This piece joins a ball nut to the hollow push rod of an electric cylinder and slides in the housing. Zero is the rod's rear end face.

Ahead of zero the rod has a 26.5 H7 seat, 2.2 mm deep, then an M26 x 1 thread to 10.5 mm. The nut has an M20 x 1 nose, 10 mm long, and a 25.5 mm body 24 mm long behind its shoulder. A fixed 24 mm bumper stops the nut's back face, so you may pass that face by less than 2 mm.

The housing's bore is 36 mm, with keyways 8.3 mm wide out to 22 mm on both sides. You carry a split guide band, 35.95 mm outside, 1.5 x 6 mm; two keys of 17 x 8 x 7.5 mm with 2.6 mm corners; and a 4 x 3 x 1.5 mm magnet on top, 9.5 mm behind zero.

Loads are 1,700 N of thrust, 1.2 N m of torque and 890 N sideways at the band. 2,000 a year.

Nearly every interface is round and concentric, so it is turned from 6061-T6 bar in two set-ups, and the three pockets are milled afterwards.

The nut's nose screws into the same spigot that screws into the rod, one thread inside the other, which saves length. Thrust passes from the nut's shoulder to the rod's end through a 2 mm web: 1,700 / (π x 26 x 2) = 10 MPa. A 26.47 mm pilot centres the rod and a 25.52 mm bore centres the nut, so the threads don't have to.

The outside is 35.4 mm, clear of the housing, and only the band touches the bore. Its groove lies near the tail, as far from the rod's front support as it can be. A low 34.4 mm lip with a ramp lets the band spring on. The key pockets are sunk to 13.8 mm from the axis, which leaves 1 mm over the nut and grips the keys 3.4 mm deep.

The model, in CadQuery:

```python
"""Piston. z = 0 is the rod's seat; the spigot ahead of it screws into the rod and takes the nut's nose. z points to the rear, y up."""

import cadquery as cq

EDGE = 0.3  # broken edges
LEAD_IN = 0.5
ROD_THREAD = (26, 1)
NUT_THREAD = (20, 1)  # the nose of a standard 12 x 4 screw-in ball nut
BORE_D = 36  # the housing's bore, H7, which guides the piston
ROD_SEAT_D = 26.5
RELIEF_W = 1.6  # thread reliefs
PISTON_D, PISTON_L = 35.4, 27.5
PISTON_SPIGOT_L = 10
PISTON_PILOT_D, PISTON_PILOT_L = ROD_SEAT_D - 0.03, 2
PISTON_WEB = 2  # from the rod's seat to the nut's
BAND_D = BORE_D - 0.05
BAND_T = 1.5
BAND_W = 6
BAND_GROOVE_D, BAND_GROOVE_W = BAND_D - 2 * BAND_T, BAND_W + 0.1
BAND_LIP_D, BAND_LIP_L, BAND_RAMP = 34.4, 1.2, 0.8  # the split band springs over it
BAND_AT = PISTON_L - BAND_LIP_L - BAND_GROOVE_W
PAD_L, PAD_W, PAD_H, PAD_R = 17, 8, 7.5, 2.6
PAD_POCKET_L, PAD_POCKET_W = PAD_L + 0.1, PAD_W - 0.08  # snug for fitting; in use the keyway shuts the pad in
PAD_AT, PAD_SEAT = 10, 13.8  # from the rod's seat to the pocket's middle, and from the axis to its floor
MAGNET_L = 4
MAGNET_W = 3
MAGNET_AT = 9.5  # from the rod's seat to the magnet's middle
MAGNET_POCKET_L, MAGNET_POCKET_W, MAGNET_SEAT = MAGNET_L + MAGNET_W + 0.2, MAGNET_W + 0.1, 15.7
NUT_D = 25.5
NUT_SEAT_D = NUT_D + 0.02


def relief_d(thread):
    """Diameter of the relief behind an outside thread."""
    return thread[0] - 1.4 * thread[1]


def half_section(points):
    """A turned piece's section from (diameter, z) corners."""
    return cq.Workplane("XZ").polyline([(d / 2, z) for d, z in points]).close()


d, nose, tip = ROD_THREAD[0], NUT_THREAD[0], -PISTON_SPIGOT_L
relief, lip = -PISTON_PILOT_L - RELIEF_W, PISTON_L - BAND_LIP_L
piston = half_section([
    (nose, tip), (d - 1.4, tip), (d, tip + 0.7), (d, relief), (relief_d(ROD_THREAD), relief), (relief_d(ROD_THREAD), -PISTON_PILOT_L),
    (d, -PISTON_PILOT_L), (PISTON_PILOT_D, EDGE - PISTON_PILOT_L), (PISTON_PILOT_D, 0), (PISTON_D - 2 * LEAD_IN, 0), (PISTON_D, LEAD_IN),
    (PISTON_D, BAND_AT), (BAND_GROOVE_D, BAND_AT), (BAND_GROOVE_D, lip), (BAND_LIP_D, lip), (BAND_LIP_D, PISTON_L - BAND_RAMP), (BAND_LIP_D - 2 * BAND_RAMP, PISTON_L),
    (NUT_SEAT_D + 2 * LEAD_IN, PISTON_L), (NUT_SEAT_D, PISTON_L - LEAD_IN), (NUT_SEAT_D, PISTON_WEB), (nose + 0.4, PISTON_WEB), (nose, PISTON_WEB - 0.2),
]).revolve(360, (0, 0, 0), (0, 1, 0))

for side in (1, -1):
    pad_pocket = (
        cq.Workplane(cq.Plane((side * PAD_SEAT, 0, PAD_AT), (0, 0, 1), (side, 0, 0)))
        .rect(PAD_POCKET_L, PAD_POCKET_W)
        .extrude(PAD_H)
        .edges("|X")
        .fillet(PAD_R)
    )
    piston = piston.cut(pad_pocket)

magnet_pocket = (
    cq.Workplane(cq.Plane((0, MAGNET_SEAT, MAGNET_AT), (0, 0, 1), (0, 1, 0)))
    .slot2D(MAGNET_POCKET_L, MAGNET_POCKET_W)
    .extrude(PISTON_D / 2 - MAGNET_SEAT + 1)
)
piston = piston.cut(magnet_pocket)

result = piston
```
